A motor's four power wires leave its side through a rubber bush, held between a lower holder and this cap. Heights start at the wires' centre plane, where holder and cap meet; distances are from the motor's axis; mm.

- Frame: flat side at 40, rear face at height 4.5. A slot open to the rear is 19 wide from 38.3 to 40 and 26 wide inside that, with R1.5 corners.
- The end bracket closes the slot at height 4.5. Its spigot, 36.47 in radius, reaches into the bore beside the cap.
- The holder is 30 wide and reaches 44.4.
- Bush: neck 15.2 wide and 5 thick, to be squeezed for a seal. Its flange is 22 wide and 1.7 thick, centred at 42.2, and rises to height 2.9.
- The cap must not come off outward. IP44, about 100 °C.
- 20,000 are needed yearly.

The cap is injection-moulded in flame-retardant PBT-GF30, all of it drawn from the split face, with 0.6° of draft.

A T-shaped foot slides into the frame's slot from the rear. Its neck is 18.8 wide in the 19 slot, and its 23 mm head hooks behind the lip, so the cap can't pull outward. It ends flush with the frame at 4.5, where the end bracket shuts it in; it needs no screw. The foot stops 36.8 from the axis, clear of the spigot.

The window for the bush is 14.6 wide and 2.1 deep. With an equal half in the holder, the 5 mm neck is pressed to 4.2, which is 16%. A groove 1.8 wide and 3.2 deep takes the bush's flange and leaves 1.3 mm walls on either side and at the end. It is 26 long, more than the flange needs, to core out the plate. Sealant beds the joints.

The part in CadQuery (millimetres):

```python
"""Outlet cap."""

import cadquery as cq

REAR_Z = 102
BODY_SECTION = (40, 25, 27.6, 40, 38.8, 22, 30)
BLEND_R = 0.7
HOLDER_SPLIT_Z = 97.5
HOLDER_OUT = 44.4
HOLDER_W = 30
BUSH_WINDOW = (14.6, 4.2)
CORE_SEAT = 73
NOTCH_W = 19
NOTCH_LIP = 38.3
T_SLOT_W = 26
T_SLOT_R = 1.5
SIDE = BODY_SECTION[0]
HOLDER_IN = CORE_SEAT / 2 + 0.3
BUSH_FLANGE = (1.7, 22, 7.4)
BUSH_FLANGE_X = -(SIDE + HOLDER_OUT) / 2
length = REAR_Z - HOLDER_SPLIT_Z
foot_length = REAR_Z - HOLDER_SPLIT_Z

plate = (
    cq.Sketch()
    .push([(-(SIDE + HOLDER_OUT) / 2, 0)])
    .rect(HOLDER_OUT - SIDE, HOLDER_W)
    .reset()
    .vertices("<X")
    .fillet(1.5)
)
half = (
    cq.Workplane("XY")
    .placeSketch(plate)
    .extrude(length, taper=0.6)
    .faces(">Z")
    .edges("not >X")
    .fillet(BLEND_R)
)

# T-foot
neck_x, neck_y = -(SIDE + 0.5), (NOTCH_W - 0.2) / 2
lip_x, lip_y = -(NOTCH_LIP - 0.05), T_SLOT_W / 2 - T_SLOT_R
foot = (
    cq.Workplane("XY")
    .polyline(
        [
            (-HOLDER_IN, -lip_y),
            (-HOLDER_IN, lip_y),
            (lip_x, lip_y),
            (lip_x, neck_y),
            (neck_x, neck_y),
            (neck_x, -neck_y),
            (lip_x, -neck_y),
            (lip_x, -lip_y),
        ]
    )
    .close()
    .extrude(foot_length, taper=0.6)
)

# window for the bush's neck
window = (
    cq.Workplane("XY")
    .center(-SIDE, 0)
    .rect(12, BUSH_WINDOW[0])
    .extrude(BUSH_WINDOW[1] / 2, taper=0.6)
)

# groove for its flange, which also cores the plate out
groove = (
    cq.Workplane("XY")
    .center(BUSH_FLANGE_X, 0)
    .rect(BUSH_FLANGE[0] + 0.1, HOLDER_W - 4)
    .extrude(length - 1.3, taper=0.6)
)

result = half.union(foot).cut(window).cut(groove)
```
